- Joins the poles of two neighbouring cell modules in a rover's battery.
- The poles are 28 mm round, level with each other, 86 mm apart between centres, each with an M8 thread 16 mm deep.
- Current: up to 100 A, the rating of the string's fuse.
- The modules shift slightly against each other at launch and as they warm and cool, and their screws are placed to ordinary sheet-metal accuracy.
- Vacuum: no air to cool it.
- Sixteen a year.

With no air to carry heat away, the link should make almost none. Copper 30 mm wide and 3 mm thick has 90 mm². Between the poles that is 1.72 × 10⁻⁸ × 0.086 / 0.00009 = 16 µΩ, or 0.16 W at 100 A. Beside a screw hole 63 mm² remain, which is 1.6 A/mm².

The width also covers the 28 mm pole, so the whole contact face is used. The ends are full half-circles and leave no corners to catch a glove or cut a cable.

The holes are 9 mm for M8 screws. The play takes up the scatter between two modules when the link is fitted. Once tightened, the flat bar is stiff, so later shifts load the poles; this is still to be tested.

For sixteen a year the laser cuts the flat shape directly. No bend is needed, since both poles are level.

The model, in CadQuery:

```python
"""Busbar."""

import cadquery as cq

PANEL = 3
CLEAR = {3: 3.4, 4: 4.5, 5: 5.5, 6: 6.6, 8: 9, 10: 11, 12: 13.5}
MODULE_PITCH = 196
POLE = (200, 55)
BUSBAR_W = 30

span = MODULE_PITCH - 2 * POLE[1]
bar = (
    cq.Workplane("XY")
    .slot2D(span + BUSBAR_W, BUSBAR_W, 90)
    .extrude(PANEL)
    .faces(">Z")
    .workplane(origin=(0, 0, PANEL))
    .pushPoints([(0, s * span / 2) for s in (-1, 1)])
    .hole(CLEAR[8])
)

result = bar
```
